One piece joins a machine table's tilt spindle to the cradle that it swings. Heights in mm count from the spindle's nose face towards the cradle, angles from the cradle's crown.

- Spindle nose: diameter 180; eight M12 threads on 160, first at 22.5°; 8 mm dowels on 160 at 0° and 180°, standing 7.5 high.
- Cradle face at +30: bore 200, 6 deep; M10 screws on 270 at 0°, ±26°, ±52° and ±104°, from the cradle's side; 8 × 18 mm dowels at ±150°, pressed 10 deep into this piece and standing 8 high.
- Fixed bearing cap: face at -6, with a collar from 236 to 244 diameter that rises to -2.
- V-ring: turns with this piece on 214 diameter, fills +2 to -6 and runs on the cap.
- Fixed pointer at radius 162, 12 wide up to +1 and with its tip at +5, to read 150° of tilt.
- 1,800 N·m and 15 kN across the axis; coolant; 60 a year.

A disc of C45, flame cut from plate and milled on both sides, joins the two bolt circles directly. Friction carries the torque: eight M12 at about 40 kN hold 8 × 40,000 × 0.12 × 0.08 = 3,070 N·m, and seven M10 at 27 kN on the larger circle hold as much.

The M12 heads sink into 20 mm counterbores, so the cradle lies flat, with 12 mm of steel under each head. A recess of 180.03 mm centres the disc on the nose. The nose dowels sit in radial slots, so they need not match the recess. A 199.85 mm spigot, 5 mm high, is there to lead the heavy cradle onto its dowels. Dowels that stand 8 meet the cradle 3 mm before the spigot does, and a bore 6 mm deep has no room for a spigot taller than they are. So dowels of 8 × 14 mm, pressed 10 deep and standing 4 high, are asked of the cradle's designer; the spigot then enters 1 mm ahead of them, and the holes here suit them as they are.

Underneath, a groove from 214 to 246 mm takes the V-ring and surrounds the cap's collar with a gap of 1 mm, which coolant must climb through.

The rim of 320 mm passes the pointer by 2 mm and carries a mark for each degree, longer at every fifth. The marks start at the lower edge, at -4, and are 12 and 14 mm long, so 3 and 5 mm show past the pointer's tip. Marks of only 3 and 5 mm would end at +1 or lower, and the pointer would hide the very ones that it points at. The middle is bored to 110 mm.

The model, in CadQuery:

```python
"""Tilt flange. z = 0 lies 36 above the spindle's nose face, and +Z points to the cradle; angles count from +X, the cradle's crown."""

import math
import cadquery as cq


def polar(radius, angles):
    return [(radius * math.cos(math.radians(a)), radius * math.sin(math.radians(a))) for a in angles]


def bolt_circle(diameter, count, first=0):
    return polar(diameter / 2, [first + 360 * k / count for k in range(count)])


def level(z):
    return cq.Workplane("XY", origin=(0, 0, z))


TILT_RANGE = (-120, 30)
FACE_X = 335  # inner face of the tilt housing
DECK = -48  # the tilt housing's face, from z = 0
SPINDLE_X = FACE_X + DECK
NOSE_D = 180
NOSE_Z = -36
NOSE_BOLTS, NOSE_PINS = bolt_circle(160, 8, 22.5), bolt_circle(160, 2)
CAP_Z = -42
CAP_COLLAR_D, V_RING_SEAT, V_RING_WIDTH = 244, 214, 8  # the V-ring as fitted
RECESS_D, RECESS_Z = CAP_COLLAR_D + 2, CAP_Z + V_RING_WIDTH

DOWEL_SLOT = 10  # its length

PLATE_Z = -40
TICK_D, TICK_DEPTH, TICK_LENGTHS = 1, 0.3, (12, 14)  # a degree scale, with a long tick at every fifth; the last 3 and 5 show past the pointer's tip
NOSE_RECESS = NOSE_D + 0.03
NOSE_SEAT_Z = -24

CHEEK_R, CHEEK_X = 160, 293
FLANGE_Z, FLANGE_SPIGOT, FLANGE_BORE = SPINDLE_X - CHEEK_X, (200, 5), 110
CHEEK_PCD, CHEEK_ANGLES, CHEEK_PIN_ANGLES = 270, (0, 26, -26, 52, -52, 104, -104), (150, -150)  # from the cheek's crown
FLANGE_TOP, FLANGE_PILOT_D = FLANGE_Z + FLANGE_SPIGOT[1], FLANGE_SPIGOT[0] - 0.15  # the spigot leads the cradle onto its dowels only if they stand no more than 4 high
FLANGE_TICKS = range(TILT_RANGE[0] - TILT_RANGE[1], 1)
CHAMFER = 0.5

# The turned section, as (radius, z)
profile = [
    (FLANGE_BORE / 2, FLANGE_TOP),
    (FLANGE_BORE / 2, NOSE_Z),
    (NOSE_RECESS / 2, NOSE_Z),
    (NOSE_RECESS / 2, PLATE_Z + CHAMFER),
    (NOSE_RECESS / 2 + CHAMFER, PLATE_Z),
    (V_RING_SEAT / 2 - CHAMFER, PLATE_Z),
    (V_RING_SEAT / 2, PLATE_Z + CHAMFER),
    (V_RING_SEAT / 2, RECESS_Z),
    (RECESS_D / 2, RECESS_Z),
    (RECESS_D / 2, PLATE_Z),
    (CHEEK_R, PLATE_Z),
    (CHEEK_R, FLANGE_Z - CHAMFER),
    (CHEEK_R - CHAMFER, FLANGE_Z),
    (FLANGE_PILOT_D / 2, FLANGE_Z),
    (FLANGE_PILOT_D / 2, FLANGE_TOP - CHAMFER),
    (FLANGE_PILOT_D / 2 - CHAMFER, FLANGE_TOP),
]
flange = cq.Workplane("XZ").polyline(profile).close().revolve(360, (0, 0, 0), (0, 1, 0))

# M12 bolts to the spindle's nose
flange = (
    flange.copyWorkplane(level(FLANGE_TOP))
    .pushPoints(NOSE_BOLTS)
    .cboreHole(13.5, 20, FLANGE_TOP - NOSE_SEAT_Z)
)

# M10 threads and dowel holes for the cheek
cheek_bolts = polar(CHEEK_PCD / 2, CHEEK_ANGLES)
flange = (
    flange.copyWorkplane(level(FLANGE_Z))
    .pushPoints(cheek_bolts)
    .hole(10 - 1.5, 25)
    .copyWorkplane(level(FLANGE_Z))
    .pushPoints(cheek_bolts)
    .hole(10, 22)
    .copyWorkplane(level(FLANGE_Z))
    .pushPoints(polar(CHEEK_PCD / 2, CHEEK_PIN_ANGLES))
    .hole(8, 11)
)

# the nose centres the plate; its dowels only drive it, in radial slots
flange = flange.cut(level(NOSE_Z).pushPoints(NOSE_PINS).slot2D(DOWEL_SLOT, 8).extrude(8))

# The scale's short ticks and its long ones
for long, length in zip((False, True), TICK_LENGTHS):
    ticks = polar(CHEEK_R + TICK_D / 2 - TICK_DEPTH, [a for a in FLANGE_TICKS if (a % 5 == 0) == long])
    flange = flange.cut(level(PLATE_Z).pushPoints(ticks).circle(TICK_D / 2).extrude(length))

result = flange
```
